- The pivot of a hand lever that locks a folding rotor arm on a spraying drone.
- Datum: the upper face of the arm's hinge block, on the pivot's axis, z up.
- The block is 66 mm high and bored 8 mm through. A slot from z = −18 to −48 takes the lever.
- The lever is 29.6 mm high and bored 8.03 mm. It bears on the pin through two cheeks, each 6.3 mm high, next to the slot's walls.
- The lever swings 90° by hand, a few times a day.
- Worst load: 8.7 kN across the pin, shared by the two cheeks.
- A spring catch is screwed in 13 mm from the axis, on the upper face in two arms and on the lower face in the other two. Its knob, 14 mm across, begins 6 mm off the face. So nothing on either face may exceed 14 mm diameter and 5 mm height.
- It must come out in the field with simple tools.
- Rain, dust and crop chemicals. 2,000 a year.

The cheeks sit close to the slot's walls, so the double shear is low: 4.35 kN on 49.9 mm² is 87 MPa. Bending governs. From the middle of a cheek to the middle of an equal length of the block's bore is 6.5 mm, so 4.35 kN bends the pin with 28.3 N m, which is 569 MPa on a section modulus of 49.7 mm³. Soft 420 stainless yields at about 350 MPa and would bend; hardened to about 50 HRC it yields above 1,300 MPa. So a plain 8 mm pin is enough, but it must be hardened after turning. 420 also resists the wet, and the hardness resists wear from the lever.

It is turned from bar in one piece with its head. The shank is 7.97 mm, which slides into the 8 mm block by hand and leaves 0.06 mm in the lever. The head is 13 mm across and 2.5 mm high, inside the room beside the catch.

A groove of 6 mm diameter and 0.9 mm width starts 66.2 mm under the head, so a DIN 6799 clip holds the pin with a little end play. A screwdriver removes the clip, and the pin lifts out. Where the catch is on the upper face, its knob reaches within 6 mm of the axis and so stands over the head, whose radius is 6.5 mm; there a 10 mm spanner unscrews the catch first. The clip carries no working load, as the lever pulls across the pin. The shank ends 70 mm under the head with a 0.4 mm chamfer to find the holes.

CAD program (FreeCAD, mm):

```python
"""Lever pin."""

import FreeCAD as App
import Part
from FreeCAD import Vector

HINGE_H = 66
PIVOT_D = 8
LEVER_GROOVE = (6, 0.9)


def turned(*corners):
    """The half section (radius, height) revolved about the z axis."""
    points = [Vector(x, 0, z) for x, z in corners]
    face = Part.Face(Part.makePolygon(points + points[:1]))
    return face.revolve(Vector(0, 0, 0), Vector(0, 0, 1), 360)


def headed_pin(d, groove, clip):
    """Head above z = 0, the groove of a DIN 6799 clip under the hinge."""
    r, under = (d - 0.03) / 2, -HINGE_H - 0.2
    return turned((0, 2.5), (r + 2, 2.5), (r + 2.5, 2), (r + 2.5, 0), (r, 0), (r, under), (groove / 2, under), (groove / 2, under - clip), (r, under - clip),
                  (r, under - 3.4), (r - 0.4, under - 3.8), (0, under - 3.8))


result = headed_pin(PIVOT_D, *LEVER_GROOVE)
Part.show(result)
```
